This arm carries a robot stand's foot load back to its pivot. Measure along it from the pivot axis, and up from its mid-height. A solid block, 60 wide and 100 mm high, ends at 120 mm; a foot block, 60 mm wide, begins at 535 mm and reaches from 56 below to 4 above. The foot at 555 mm pushes up with 6.2 kN and sideways with 2.1 kN at worst. On one arm in four a rubber bumper with an M8 stud hangs underneath at 440 mm. People walk round the stand, so the outer end should be low. We need 800 a year.

The bending is greatest where the arm meets the pivot's block: 6.2 kN × 0.435 m = 2.7 kN·m upward and 0.9 sideways. A 60 × 100 × 8 mm box section matches the block's outline for a weld all round. With its rounded corners, its moduli of about 48,800 and 35,800 mm³ give 55 + 26 = 81 MPa, which leaves S355 a wide margin for the weld.

The piece is sawn 415 mm long. Near the foot the moment is small, so I mill the top away at 22° over the last 125 mm. That leaves about 50 mm of height at the tip, close to the top of the foot block, and removes the high edge at shin level. The slope opens the tube, so a sheet cap has to close it. One 8 mm hole in the underside takes the bumper.

The part in build123d (millimetres):

```python
"""Outrigger."""

from build123d import *

ORIGIN, CENTRE, CUT = Location(), ((0, 0),), Mode.SUBTRACT
WAYS = {"up": ((1, 0, 0), (0, 0, 1)), "down": ((1, 0, 0), (0, 0, -1)), "left": ((1, 0, 0), (0, 1, 0)),
        "right": ((1, 0, 0), (0, -1, 0)), "front": ((0, 1, 0), (1, 0, 0)), "rear": ((0, -1, 0), (-1, 0, 0))}


def facing(way, x=0, y=0, z=0):
    """A mounting face: its z axis points out of the metal."""
    return Plane((x, y, z), *WAYS[way]).location


def lift(z):
    return Pos(0, 0, z)


def grid(dx, dy):
    return tuple(dict.fromkeys((x * dx / 2, y * dy / 2) for x, y in ((1, 1), (-1, 1), (-1, -1), (1, -1))))


PIVOT_AT = 485
FOOT_AT = 1040
LEG_W, LEG_H, LEG_WALL, LEG_SLOPE, LEG_SLOPE_RUN = 60, 100, 8, 22, 125
FOOT_BLOCK = (40, 60)
LEG_FROM, LEG_TO = 120, FOOT_AT - PIVOT_AT - FOOT_BLOCK[0] / 2
BUMPER_AT = 440


def outline(points):
    """A face through (x, y) or (x, y, corner radius)."""
    face = Face(Wire.make_polygon([p[:2] for p in points]))
    for x, y, radius in (p for p in points if len(p) > 2):
        face = face.fillet_2d(radius, [face.vertices().sort_by_distance((x, y, 0))[0]])
    return face if face.normal_at().Z > 0 else -face


def rectangle(width, height, radius=0):
    return outline([(x, y, radius) if radius else (x, y) for x, y in grid(width, height)])


def prism(face, z0, z1, on=ORIGIN, taper=0, mode=Mode.ADD):
    """Extrudes a sketch from z0 to z1 over a face; with a taper it narrows toward z1."""
    if taper:
        drafted = Solid.extrude_taper(face, (0, 0, abs(z1 - z0)), taper)
        add(on * lift(z0) * (drafted if z1 > z0 else drafted.mirror(Plane.XY)), mode=mode)
    else:
        extrude(on * lift(min(z0, z1)) * face, abs(z1 - z0), dir=on.z_axis.direction, mode=mode)


def rod(diameter, z0, z1, on=ORIGIN, spots=CENTRE, mode=Mode.ADD):
    with Locations([on * Pos(x, y, (z0 + z1) / 2) for x, y in spots]):
        Cylinder(diameter / 2, abs(z1 - z0), mode=mode)


def bore(diameter, z0, z1, on=ORIGIN, spots=CENTRE):
    rod(diameter, z0, z1, on, spots, CUT)


LEG_SLOPE_FACE = Pos(LEG_TO - LEG_SLOPE_RUN, 0, LEG_H / 2) * Rot(0, LEG_SLOPE, 0)

with BuildPart() as leg:
    prism(rectangle(LEG_W, LEG_H, 2 * LEG_WALL) - rectangle(LEG_W - 2 * LEG_WALL, LEG_H - 2 * LEG_WALL, LEG_WALL), LEG_FROM, LEG_TO, facing("front"))
    prism(rectangle(400, 2 * LEG_W), 0, LEG_H, LEG_SLOPE_FACE, mode=CUT)
    bore(8, -LEG_H, 0, spots=[(BUMPER_AT, 0)])

result = leg.part
```
